Design the lid of a spray tank's filling mouth. Datum is the end of the neck, heights upward. The neck is 86 mm inside and 92 mm outside, with two turns of right-hand thread, 5 mm pitch, 96 mm over the crests, which are 1.2 mm wide between 30° flanks, starting about 3.5 mm down. A 100 mm flange lies 17 mm down. A foam gasket of 82 x 92.8 x 3 mm seals when squeezed to 2 mm and must stay in the lid. While the pump draws 3.2 L/min, air has to get in and no liquid out. For that a press-in duckbill cartridge is supplied, 8.2 mm across and 5 mm long, with a bill 4 mm longer. Wet, gloved hands turn the lid with about 3 N m. Crop chemicals, sun, -20 to 50 °C. 3,000 needed yearly.

HDPE resists the chemicals and is tough when dropped. The cap is moulded on a plain core and its thread is chased afterwards on a lathe, which avoids an unscrewing core.

The skirt is 17.5 mm deep. With the gasket at 2 mm its rim ends 15.5 mm down the neck, 1.5 mm above the flange. A land of about 92 mm under the lid grips and centres the gasket. The thread starts 7.3 mm below the seat and leaves two turns, with 1.8 mm of wall behind it.

A 28 mm button in the middle, rising 8 mm above the seat, holds the valve in an 8 mm seat, 0.2 mm tight. Air enters by a 2 mm hole, at 3.2 L/min / 3.1 mm² = 17 m/s. The space round the seat is cored out to keep the walls even.

Twelve raised pads, 13 mm wide, give gloved fingers a hold.

The model, in FreeCAD:

```python
"""Fill cap."""

import math
import FreeCAD as App
import Part
from FreeCAD import Vector

DRAFT = 1.0
CREST, FLANK = 1.2, 30  # of the thread, as on the neck
FILLER_D = 96
NECK_RIB = 2
NECK_PITCH = 5
NECK_THREAD = 3.5
CAP_PLAY = 0.8
CAP_CLEAR = 0.7
CAP_RELIEF = 6
VENT_D = 8
VENT_ROOF = 5.5
VENT_SEAT = 5
CAP_WALL = 3
GASKET_T = 2

ORIGIN = Vector(0, 0, 0)
UP = Vector(0, 0, 1)


def slope(angle):
    return math.tan(math.radians(angle))


def turned(points):
    """Revolves an outline of (radius, height) about the z axis."""
    outline = [Vector(r, 0, h) for r, h in points]
    return Part.Face(Part.makePolygon(outline + outline[:1])).revolve(ORIGIN, UP, 360)


DOWN = Vector(0, 0, -1)


def helix_rib(root_d, tip_d, lead, degrees, z, start=0):
    """A right-handed trapezoidal thread rib, its root sunk into the wall; z is its height at the angle 0."""
    root, tip, z = root_d / 2, tip_d / 2, z + lead * start / 360
    sunk, foot = root + math.copysign(0.4, root - tip), CREST / 2 + (abs(tip - root) + 0.4) * slope(FLANK)
    section = Part.makePolygon([Vector(sunk, 0, -foot), Vector(tip, 0, -CREST / 2), Vector(tip, 0, CREST / 2),
                                Vector(sunk, 0, foot), Vector(sunk, 0, -foot)])
    path = Part.Wire(Part.makeHelix(lead, lead * degrees / 360, root).Edges)
    rib = path.makePipeShell([section], True, True)
    return rib.translated(Vector(0, 0, z)).rotated(ORIGIN, UP, start)


def flank_step(male_d, female_d):
    """How far a nut's rib lies behind the screw's, flank on flank."""
    return CREST + (male_d - female_d) / 2 * slope(FLANK) + 0.03


def cap_bore(d):
    return d + CAP_PLAY - 2 * NECK_RIB


def cap_rib_z(d, gap):
    """The height of a cap's rib at the angle 0, when its seat stands a gap off the neck's end."""
    return -gap - NECK_THREAD - flank_step(d, cap_bore(d))


def cap_thread(d, gap, depth):
    """From the relief under the seat to the rim."""
    low = cap_rib_z(d, gap) - 3 * NECK_PITCH
    turns = [helix_rib(d + CAP_PLAY, cap_bore(d), NECK_PITCH, 360, low, 360 * k + 15) for k in range(4)]
    room = Part.makeBox(2 * d, 2 * d, CAP_CLEAR - gap - CAP_RELIEF + depth, Vector(-d, -d, -depth))
    return [turn.common(room) for turn in turns]


CAP_DEPTH = 17.5
CAP_SKIRT = 1.8


def grip_outline(inset, z):
    """A rounded rectangle of 2.6 x 13 with corners of 1.2, drawn in by the inset."""
    x, y = 2.6 / 2 - 1.2, 13 / 2 - 1.2
    centres = [(x, y), (-x, y), (-x, -y), (x, -y)]
    arcs = [Part.makeCircle(1.2 - inset, Vector(cx, cy, z), UP, 90 * i, 90 * i + 90) for i, (cx, cy) in enumerate(centres)]
    edges = []
    for arc, following in zip(arcs, arcs[1:] + arcs[:1]):
        edges += [arc, Part.makeLine(arc.Vertexes[-1].Point, following.Vertexes[0].Point)]
    return Part.Wire(edges)


def fill_cap_moulding():
    """Its origin is the face that presses the gasket. A vent button stands in the middle, with the seat of its valve under it."""
    bore, r, seat = cap_bore(FILLER_D) / 2, (FILLER_D + CAP_PLAY) / 2 + CAP_SKIRT, VENT_ROOF - VENT_SEAT
    cap = turned([(bore - 0.4, 0), (bore - 0.2, -CAP_DEPTH), (r + 0.3, -CAP_DEPTH), (r, 1), (r - 2, CAP_WALL), (14, CAP_WALL), (13.5, 8), (1, 8), (1, VENT_ROOF),
                  (VENT_D / 2, VENT_ROOF), (VENT_D / 2, seat), (5.5, seat), (5.8, VENT_ROOF), (10.5, VENT_ROOF), (11.2, 0)])

    grip = Part.makeLoft([grip_outline(0, -CAP_DEPTH), grip_outline(CAP_DEPTH * slope(DRAFT), 0)], True, True)
    grip.translate(Vector(r - 0.4, 0, 0))
    cap = cap.multiFuse([grip.rotated(ORIGIN, UP, 30 * i) for i in range(12)]).removeSplitter()

    # three shallow panels between the spokes
    base = Vector(0, 0, CAP_WALL - 0.8)
    ring = Part.makeCylinder(r - 9, 0.8, base).cut(Part.makeCylinder(19, 0.8, base))
    spoke = Part.makeBox(r, 12, 2, Vector(0, -6, CAP_WALL - 1.4))
    panels = []
    for panel in ring.cut([spoke.rotated(ORIGIN, UP, a) for a in (0, 120, 240)]).Solids:
        corners = [e for e in panel.Edges if e.BoundBox.ZLength > 0.5]
        panels.append(panel.makeFillet(3, corners).rotated(ORIGIN, UP, 90))
    return cap.cut(panels)


cap = fill_cap_moulding()
cap = cap.cut(Part.makeCylinder((FILLER_D + CAP_PLAY) / 2, CAP_DEPTH, Vector(0, 0, CAP_CLEAR - GASKET_T), DOWN))
cap = cap.multiFuse(cap_thread(FILLER_D, GASKET_T, CAP_DEPTH)).removeSplitter()

result = cap
Part.show(result)
```
